The operator of a small crane reads the boom's angle from a plumb pointer on the boom's side, and this part is the scale behind it. The pointer hangs from a screw with an M4 thread, which goes through the scale into the boom, and its tip swings at 118 mm from that screw. The boom moves from level to 75°. Seen from the screw, with the boom level, the boom's top edge is 32 mm above, the flat side ends 196 mm below, and a 10 mm plate begins 145 mm towards the boom's foot. The scale must stay readable after years of sun, rain and cleaning. 200 a year.

The pointer sweeps only 75°, so a full disc would waste sheet and stand 108 mm above the boom's top edge. I keep a quarter of a disc of 140 mm radius, with a small margin past the pivot. It stops 5 mm short of the 10 mm plate.

Sixteen lines, one for each 5°, start at 122 mm radius, just outside the pointer's tip. There they are over 10 mm apart. They are 1 mm wide, because the eye needs about 0.9 mm at 3 m; lines of 0.2 mm couldn't be read from a few steps away. Without figures, nothing would tell one line from the next. So the six lines at every 15° end at 126 mm radius, the other ten at 134 mm, and beyond the six stand figures 10 mm high, from 128 to 138 mm, where the pointer can't cover them. Their strokes are 1 mm wide too, and each number is upright when the pointer is at it. Lines and figures are filled with black enamel, since bare grooves would hardly show on bare aluminium.

Printed marks would fade, so lines and figures are laser-engraved 0.3 mm deep in 2 mm aluminium 5052, which stands the weather without paint. The grooves keep the enamel from being rubbed off in cleaning. The same laser cuts the outline, the 4.1 mm pivot hole and two 4.5 mm holes for fixing screws.

CAD program (CadQuery, mm):

```python
"""Dial. The pivot is the origin; the boom's foot lies towards -x and its top towards +y. The engraved face, z = 0, looks away from the boom."""

import cadquery as cq

LUFF_MAX = 75
DIAL_R = 140
TICK_L = 12
FIGURE_TICK_L = 4  # a shorter line leaves room for its figure
LINE_W = 1  # of lines and figures; the eye needs about 0.9 mm at 3 m
FIGURE_W, FIGURE_H, FIGURE_R = 6, 10, 133  # the last from the pivot to a figure's middle
STROKES = {  # each digit as one line through (across, up), from -1 to 1
    "0": [(-1, -1), (1, -1), (1, 1), (-1, 1), (-1, -1)],
    "1": [(-1, -1), (1, -1), (0, -1), (0, 1), (-1, 1)],
    "3": [(-1, 1), (1, 1), (1, 0), (-1, 0), (1, 0), (1, -1), (-1, -1)],
    "4": [(-1, 1), (-1, 0), (1, 0), (1, 1), (1, -1)],
    "5": [(1, 1), (-1, 1), (-1, 0), (1, 0), (1, -1), (-1, -1)],
    "6": [(1, 1), (-1, 1), (-1, -1), (1, -1), (1, 0), (-1, 0)],
    "7": [(-1, 1), (1, 1), (1, -1)],
}
DIAL_SCREWS = [(9, -128), (-126, 3)]
SHEET = 2


def figure(sketch, angle):
    """The boom's angle in figures, upright when the pointer is at them; the face is seen from -z, so they run towards -x."""
    w, h, number = (FIGURE_W - LINE_W) / 2, (FIGURE_H - LINE_W) / 2, str(angle)
    for k, digit in enumerate(number):
        middle = (k - (len(number) - 1) / 2) * (FIGURE_W + 2)
        for a, b in zip(STROKES[digit], STROKES[digit][1:]):
            place = (-middle - w * (a[0] + b[0]) / 2, h * (a[1] + b[1]) / 2 - FIGURE_R)
            sketch = sketch.push([place]).rect(w * abs(a[0] - b[0]) + LINE_W, h * abs(a[1] - b[1]) + LINE_W)
    return sketch


quadrant = (
    cq.Workplane("XY")
    .box(DIAL_R + 1 + 18, DIAL_R + 1 + 14, SHEET, centered=False)
    .translate((-DIAL_R - 1, -DIAL_R - 1, 0))
    .edges("|Z and >X and >Y")
    .fillet(10)
)
dial = (
    cq.Workplane("XY")
    .circle(DIAL_R)
    .pushPoints([(0, 0)])
    .circle(4.1 / 2)
    .pushPoints(DIAL_SCREWS)
    .circle(4.5 / 2)
    .extrude(SHEET)
    .intersect(quadrant)
)

# a tick for each five degrees of the boom and a figure for each fifteen, filled with black enamel
for angle in range(0, LUFF_MAX + 1, 5):
    length = TICK_L if angle % 15 else FIGURE_TICK_L
    marks = cq.Sketch().push([(0, 1.5 * TICK_L - DIAL_R - length / 2)]).rect(LINE_W, length)
    if angle % 15 == 0:
        marks = figure(marks, angle)
    engraving = cq.Workplane("XY").placeSketch(marks.clean()).extrude(0.3)
    dial = dial.cut(engraving.rotate((0, 0, 0), (0, 0, 1), -angle))

result = dial
```
